- Main body of a tracked suction pool cleaner, used in chlorinated water; 50,000 a year.
- Datum, mm: x from the centre plane, left positive; y rearward; z from the pool floor.
- Side frames close it at x ±88.
- A rotor 56 wide turns about y −3.9, z 90. Its chamber reaches 39 ahead and 30 behind; a separate lid seats at z 96.
- Gears on 6 mm pins at z 90: two at y 17.1 and 47.1, x −32 to −40; three at y 19.1, x 32 to 68. An 18 mm bush sits at y 77.1, x −40.5 to −46.5.
- The rotor's 6 mm shaft ends at x −44.7. A retainer behind it and the two pins on that side is screwed down at x −53, y 32 and 57, z 96.
- A cross tube hangs under the nose from two screws, at x −38 and 52, y −54.3, z 78.
- A water throat, 48 × 46, enters at y −38 to 8, z 46.
- Rollers, 54 across, lie at y −72.5 and 56, z 27; little water may pass them.
- The top cover meets it at z 92 behind and 103 in front. Its hooks pull up at x ±63, y 98, z 83 (65 N each), its latch at y −99, z 87 (20 N).

Everything that must stay in line belongs in one piece: gear centres, rotor chamber and hooks. I mould it in ABS, which shrinks little and hardly swells in water. The tub wall is 3 mm.

The lower half of the rotor chamber stands in the tub with 2.6 mm walls. Ribs of the same thickness beside it carry the outer ends of the gear pins. Side slides core the shaft holes, so one tool sets the gear centres. The bush gets 0.08 mm of press. The steel pin at y 19.1 gets only 0.03 mm, in a hole of 5.97 mm, which stretches the ABS by 0.5 %. With the bush's press, 0.08 / 5.92 would keep it stretched by 1.35 % for good, with only 2 mm of rib beside the hole, and it would be likely to craze and crack. I ask the pin's designer to make it plain, 6 mm, right up to its head, since a knurl there would bite in this same rib and stretch it again. A light press is enough: the gears don't push the pin lengthwise, and the steering cam, 0.9 mm beyond its head, keeps it in.

Three gears have to wait for their pin during assembly, so a cradle holds them with 0.5 mm to spare. Skirts, 2.4 mm thick, come down to 0.8 mm from the rollers and limit the leak.

Each side has four screw bosses and two peg holes for its frame. The hooks enter two windows in the rear wall. The latch's window has a sloped upper edge that follows the hook's swing.

The part in FreeCAD (millimetres):

```python
"""Chassis."""

import math
import FreeCAD as App
import Part
from FreeCAD import Vector

DRAFT = 1.0
FINE_DRAFT = 0.6
PRESS = 0.08  # on the diameter of the bush, which is pressed into a moulded bore
PIN_PRESS = 0.03  # on that of the steel pin; more would keep the ABS beside it stretched until it cracks
REAR_R = 50.5
BAND, RIB_HEIGHT = 3, 8
REAR = (52, REAR_R + BAND + RIB_HEIGHT)  # the rear wheels' axle, as (y, z)
ROLLER_D = 54
ROLLER_ROWS = ((-72.5, ROLLER_D / 2), (56, ROLLER_D / 2))
MODULE = 1
ADDENDUM = 0.8
PINION = 12
IDLER = 30
COUPLING = 30
STACK_WHEEL = 34
OUTER_RING = 88
PINION_R = MODULE * PINION / 2 + ADDENDUM
GEAR_Z = 90  # height of all gear axes
SHAFT_D = 6
PIN_HOLE_D = 6.08
CROSS_Y = REAR[0] + math.sqrt((MODULE * (OUTER_RING - PINION) / 2) ** 2 - (GEAR_Z - REAR[1]) ** 2)
IDLER_2_Y = CROSS_Y - MODULE * (COUPLING + IDLER) / 2
IDLER_1_Y = IDLER_2_Y - MODULE * IDLER
TURBINE_Y = IDLER_1_Y - MODULE * (IDLER + PINION) / 2
STACK_Y = TURBINE_Y + MODULE * (STACK_WHEEL + PINION) / 2
DRIVE_RIB_X, STACK_RIB_X, RIB_T, CRADLE_GAP = 40.6, 68.9, 2.6, 0.5
BUSH_D = 18
BUSH_SEAT = 6
BUSH_BOSS_D = 23
BUSH_X = DRIVE_RIB_X + BUSH_SEAT - 0.1  # under the bush's flange
TURBINE_W = 56
CHAMBER_Y = (TURBINE_Y - 39, TURBINE_Y + 30)  # wide flow side, narrow return side
CHAMBER_X, CHAMBER_Z, CHAMBER_WALL = TURBINE_W / 2 + 0.7, 96, 2.6
INLET_X = 24
INLET_Y = (-38, 8)
SKIRT_GAP, SKIRT_T = 0.8, 2.4  # the skirts run this close to the rollers, so that suction holds the cleaner to a wall
HALF_W = 88
TUB_WALL = 3
SEAM_Z, NOSE_Z, NOSE_Y, NOSE_R = 92, 103, -101.7, 590
SEAM = [(46, NOSE_Z), (94.5, 94.5)]  # the front seam, as (x, z)
WELL_Z, FRONT_FLOOR_Z, REAR_FLOOR_Z = 46, 78, (66, 70)
FRAME_SCREWS = [(-80, 79.5), (-34, 47.5), (16, 47.5), (66, 70.6)]
FRAME_PEGS, PEG_D, PEG_L = [(-58, 79.5), (-9, 47.5)], 4.8, 13  # the side frames' pegs, as (y, z)
BOSS_D = 8
PILOT_D = 2.8
NOSE_SLOTS, NOSE_SLOT_X, NOSE_SLOT_PITCH = 16, 32.5, 3.45
REAR_RIBS_X = (-28.5, -14.2, 0, 14.2, 29.8, 43.3, 55.2, 67.5)
TAB_X, TAB_W, WINDOW_Z = 63, 24, 83.2
TAB_ROOT_Y = 92.5
RETAINER_SCREWS = [(-53, 32), (-53, 57)]
PLINTH_D, PLINTH_Z = 9.4, 86  # their bosses stand on hollow plinths
TUBE_AT = (-54.3, 65.5)
TUBE_POSTS = (-38, 52)
PIVOT = (-93, 98)
BUTTON_NOTCH = (27, 94.5)  # in the nose behind the latch's button, as (x, z)
CATCH = (-98.8, 87)
CATCH_SLOPE = (PIVOT[0] - CATCH[0] + 1) / (PIVOT[1] - CATCH[1])


def outline(*corners):
    """A face through corners (u, v), or (u, v, radius) where one is rounded."""
    points, turns = [Vector(c[0], c[1], 0) for c in corners], []
    for k, (corner, point) in enumerate(zip(corners, points)):
        if len(corner) == 2:
            turns.append([point])
            continue
        back, ahead = points[k - 1] - point, points[(k + 1) % len(points)] - point
        back.normalize()
        ahead.normalize()
        half = back.getAngle(ahead) / 2
        leg = corner[2] / math.tan(half)
        middle = back + ahead
        middle.normalize()
        turns.append([point + back * leg, point + middle * (corner[2] * (1 / math.sin(half) - 1)), point + ahead * leg])
    edges = []
    for turn, following in zip(turns, turns[1:] + turns[:1]):
        if len(turn) == 3:
            edges.append(Part.Arc(*turn).toShape())
        edges.append(Part.LineSegment(turn[-1], following[0]).toShape())
    return Part.Face(Part.Wire(edges))


def oblong(u0, u1, v0, v1, radius):
    return outline((u0, v0, radius), (u1, v0, radius), (u1, v1, radius), (u0, v1, radius))


def both_sides(points):
    """Points (x, ...) and their mirror images, in order from -x to +x."""
    return [(-p[0], *p[1:]) for p in points[::-1]] + list(points)


def side(x):
    """The plane across the cleaner at x; u is y and v is z."""
    return App.Placement(Vector(x, 0, 0), App.Rotation(Vector(1, 1, 1), 120))


def level(z):
    return App.Placement(Vector(0, 0, z), App.Rotation())


def station(y):
    """The upright plane at y that faces forward; u is x and v is z."""
    return App.Placement(Vector(0, y, 0), App.Rotation(Vector(1, 0, 0), 90))


def prism(plane, face, amount):
    return face.extrude(Vector(0, 0, amount)).transformed(plane.toMatrix())


def block(plane, u0, u1, v0, v1, amount, taper=0.0):
    """A block that rises from a rectangle on the plane and narrows by the taper."""
    inset = abs(amount) * math.tan(math.radians(taper))
    (w0, a), (w1, b) = sorted([(0.0, 0.0), (amount, inset)])
    wedge = Part.makeWedge(u0 + a, w0, -v1 + a, -v1 + b, u0 + b, u1 - a, w1, -v0 - a, -v0 - b, u1 - b)
    upright = App.Placement(Vector(0, 0, 0), App.Rotation(Vector(1, 0, 0), 90))
    return wedge.transformed((plane * upright).toMatrix())


def rod(plane, diameter, at, amount, taper=0.0):
    """A round rod that rises from the plane and narrows by the taper."""
    length, base, direction = abs(amount), Vector(at[0], at[1], 0), Vector(0, 0, math.copysign(1, amount))
    if taper:
        end = diameter / 2 - length * math.tan(math.radians(taper))
        solid = Part.makeCone(diameter / 2, end, length, base, direction)
    else:
        solid = Part.makeCylinder(diameter / 2, length, base, direction)
    return solid.transformed(plane.toMatrix())


def tub_profile(inset=0.0):
    """The chassis as (y, z), from the rear seam to the nose; the well in the middle holds the turbine."""
    i, front, rear = inset, CHAMBER_Y[0] + 0.4 - TUB_WALL, CHAMBER_Y[1] - 0.4 + TUB_WALL
    return [(100.3 - i, 96), (99 - i, REAR_FLOOR_Z[1] + 1.6 + i, 13 - i), (rear + 0.2 - i, REAR_FLOOR_Z[0] + i), (rear - i, WELL_Z + i),
            (front + i, WELL_Z + i), (front - 0.35 + i, FRONT_FLOOR_Z + i), (-130, FRONT_FLOOR_Z + i)]


def tub_form(inset, half):
    i = inset
    tub = prism(side(-half), outline(*tub_profile(i), (-130, 120), (100.9 - i, 120)), 2 * half)
    centre = NOSE_Y + NOSE_R
    nose = outline((centre, 30), (-60, 30), (-60, 66), (-86, 75 + 1.1 * i), (NOSE_Y + 1.5 + 0.95 * i, 83 + 0.55 * i, 11 - i), (NOSE_Y - 0.1 + i, 104),
                   (NOSE_Y - 1 + i, 121), (centre, 121)).transformed(side(0).toMatrix())
    nose = nose.revolve(Vector(0, centre, 0), Vector(0, 0, 1), 40)
    nose.rotate(Vector(0, centre, 0), Vector(0, 0, 1), -20)
    return tub.common(nose)


def nose_slots():
    slots = []
    for k in range(NOSE_SLOTS):
        x = NOSE_SLOT_X + k * NOSE_SLOT_PITCH
        y, top = NOSE_Y + x * x / (2 * NOSE_R), 93 - 7 * k / (NOSE_SLOTS - 1)
        for hand in (-1, 1):
            slots.append(block(level(72), hand * x - 0.9, hand * x + 0.9, y - 3, y + 10, top - 72, FINE_DRAFT))
    return slots


def tab_windows():
    return [block(level(66), x - TAB_W / 2 - 0.7, x + TAB_W / 2 + 0.7, TAB_ROOT_Y - 1, 104, WINDOW_Z - 66, DRAFT) for x in (-TAB_X, TAB_X)]


def catch_window():
    """Its upper edge is the catch for the button's hook, and slopes along the hook's swing."""
    y, z = CATCH
    window = block(level(72), -10.5, 10.5, y - 7, y + 4, 20, DRAFT)
    above = outline((y - 8, z + 8 * CATCH_SLOPE), (y + 5, z - 5 * CATCH_SLOPE), (y + 5, 95), (y - 8, 95))
    return window.cut(prism(side(-12), above, 24))


def drain_windows():
    windows = []
    depth = 6
    inset = depth * math.tan(math.radians(DRAFT))
    for x0, x1 in zip(REAR_RIBS_X[4:], REAR_RIBS_X[5:]):
        u0, u1 = max(x0 + 2.5, 34), x1 - 2.5
        near = oblong(u0, u1, 55, 63.5, 1)
        far = oblong(u0 + inset, u1 - inset, 55 + inset, 63.5 - inset, 1 - inset)
        far.translate(Vector(0, 0, depth))
        window = Part.makeLoft([near.OuterWire, far.OuterWire], True, True)
        windows.append(window.transformed(station(CHAMBER_Y[1] + 4).toMatrix()))
    return windows


def bush_window():
    """A drain in the floor, through which the mould reaches under the bush's boss."""
    r = BUSH_BOSS_D / 2
    return block(level(GEAR_Z), -BUSH_X - 0.1, -DRIVE_RIB_X - RIB_T, CROSS_Y - r, CROSS_Y + r, -28, -FINE_DRAFT)


def side_holes(hand):
    """The holes that enter the chassis from one side: for the gear shafts and a bush, and for the side frame's screws and pegs."""
    inner, face = CHAMBER_X - 1, side(hand * HALF_W)
    left = [(SHAFT_D - PIN_PRESS, STACK_Y, inner)]
    right = [(PIN_HOLE_D, TURBINE_Y, DRIVE_RIB_X - 1), (PIN_HOLE_D, IDLER_1_Y, inner), (PIN_HOLE_D, IDLER_2_Y, inner), (BUSH_D - PRESS, CROSS_Y, DRIVE_RIB_X - 1)]
    return [*[rod(face, d, (y, GEAR_Z), hand * (end - HALF_W)) for d, y, end in (left if hand > 0 else right)],
            *[rod(face, PILOT_D + 0.1, at, -hand * 14, FINE_DRAFT) for at in FRAME_SCREWS],
            *[rod(face, PEG_D + 0.15, at, -hand * (PEG_L + 1), FINE_DRAFT) for at in FRAME_PEGS]]


y0, y1 = CHAMBER_Y
chassis = tub_form(0, HALF_W).cut(tub_form(TUB_WALL, HALF_W + 5))
chassis = chassis.cut(prism(station(-60), outline(*both_sides([*SEAM, (SEAM[1][0], 130)])), 60))
chassis = chassis.cut(block(station(60), -100, 100, SEAM_Z, 130, -60))
chassis = chassis.cut(block(level(BUTTON_NOTCH[1]), -BUTTON_NOTCH[0], BUTTON_NOTCH[0], -110, -90, 12, -FINE_DRAFT))

# Lower half of the turbine chamber, and the ribs that carry the gear shafts
x = CHAMBER_X + CHAMBER_WALL
chamber = block(level(CHAMBER_Z), -x, x, y0 - CHAMBER_WALL, y1 + CHAMBER_WALL, WELL_Z - CHAMBER_Z, -FINE_DRAFT)
ribs = []
for x0, front, rear in ((-DRIVE_RIB_X - RIB_T, TURBINE_Y - 8, CROSS_Y + 14), (-x, y1, IDLER_2_Y + 9), (STACK_RIB_X, STACK_Y - 5, STACK_Y + 14)):
    ribs.append(block(level(CHAMBER_Z), x0, x0 + RIB_T, front, rear, WELL_Z - CHAMBER_Z, -FINE_DRAFT))
ribs += [rod(level(CHAMBER_Z), BOSS_D - 1, at, 66 - CHAMBER_Z, -FINE_DRAFT) for at in RETAINER_SCREWS]
ribs += [rod(level(PLINTH_Z), PLINTH_D, at, 66 - PLINTH_Z, -DRAFT) for at in RETAINER_SCREWS]
# a cradle, in which the stack pin's three gears lie until the pin picks them up
walls = [block(level(78), x - 1, STACK_RIB_X + 1, STACK_Y + y, STACK_Y + y + RIB_T, WELL_Z - 78, -FINE_DRAFT) for y in (-11, 7.2)]
walls.append(block(level(78), STACK_RIB_X + 0.1, STACK_RIB_X + RIB_T, STACK_Y - 10.9, STACK_Y, WELL_Z - 78, -FINE_DRAFT))
cradle = walls[0].fuse(walls[1:])
cradle = cradle.cut(rod(side(0), MODULE * STACK_WHEEL + 2 * (ADDENDUM + CRADLE_GAP), (STACK_Y, GEAR_Z), HALF_W))
chamber = chamber.fuse(ribs + [cradle]).removeSplitter()
chamber = chamber.common(tub_form(TUB_WALL / 2, HALF_W + 5))
chassis = chassis.fuse(chamber).removeSplitter()

chassis = chassis.cut(bush_window())
chassis = chassis.fuse(rod(side(-DRIVE_RIB_X - 0.3), BUSH_BOSS_D - 0.2, (CROSS_Y, GEAR_Z), DRIVE_RIB_X + 0.3 - BUSH_X)).removeSplitter()
chassis = chassis.cut(block(level(CHAMBER_Z), -CHAMBER_X, CHAMBER_X, y0, y1, WELL_Z + TUB_WALL - CHAMBER_Z, FINE_DRAFT))
chassis = chassis.cut(prism(level(WELL_Z - 1), oblong(-INLET_X, INLET_X, *INLET_Y, 2), TUB_WALL + 2))
neck = PINION_R + 0.5
notch = outline((TURBINE_Y - neck + 0.1, GEAR_Z - neck, neck - 0.2), (TURBINE_Y + neck - 0.1, GEAR_Z - neck, neck - 0.2), (TURBINE_Y + neck + 0.1, 97),
                (TURBINE_Y - neck - 0.1, 97))
chassis = chassis.cut(prism(side(-CHAMBER_X - 5), notch, 2 * (CHAMBER_X + 5)))
chassis = chassis.cut([rod(level(CHAMBER_Z), PILOT_D + 0.1, at, -14.5, FINE_DRAFT) for at in RETAINER_SCREWS])
chassis = chassis.cut([rod(level(PLINTH_Z - 2), PLINTH_D - 4, at, -19, -DRAFT) for at in RETAINER_SCREWS])

# Skirts that close the suction room against the rollers, and the ribbed wall above the rear row
skirts = []
for row, z in ROLLER_ROWS:
    y, half = row - math.copysign(ROLLER_D / 2 + SKIRT_GAP + SKIRT_T / 2, row), SKIRT_T / 2
    skirt = outline((y - half - 0.3, WELL_Z), (y - half, z - 1), (y + half, z - 1), (y + half + 0.3, WELL_Z))
    skirts.append(prism(side(-HALF_W), skirt, 2 * HALF_W))
chassis = chassis.fuse(skirts).removeSplitter()
chassis = chassis.fuse([block(level(REAR_FLOOR_Z[0] + 1.5), x - 1.3, x + 1.3, y1 + 1.5, y1 + 9, -14.5, DRAFT) for x in REAR_RIBS_X]).removeSplitter()
chassis = chassis.cut(drain_windows() + nose_slots() + tab_windows() + [catch_window()])

for hand in (-1, 1):  # bosses for the side frames
    chassis = chassis.fuse([rod(side(hand * HALF_W), BOSS_D, at, -hand * 16) for at in FRAME_SCREWS + FRAME_PEGS]).removeSplitter()
    chassis = chassis.cut(side_holes(hand))
chassis = chassis.cut([rod(level(FRONT_FLOOR_Z - 1), 3.3, (x, TUBE_AT[0]), TUB_WALL + 2) for x in TUBE_POSTS])

result = chassis.removeSplitter()
Part.show(result)
```
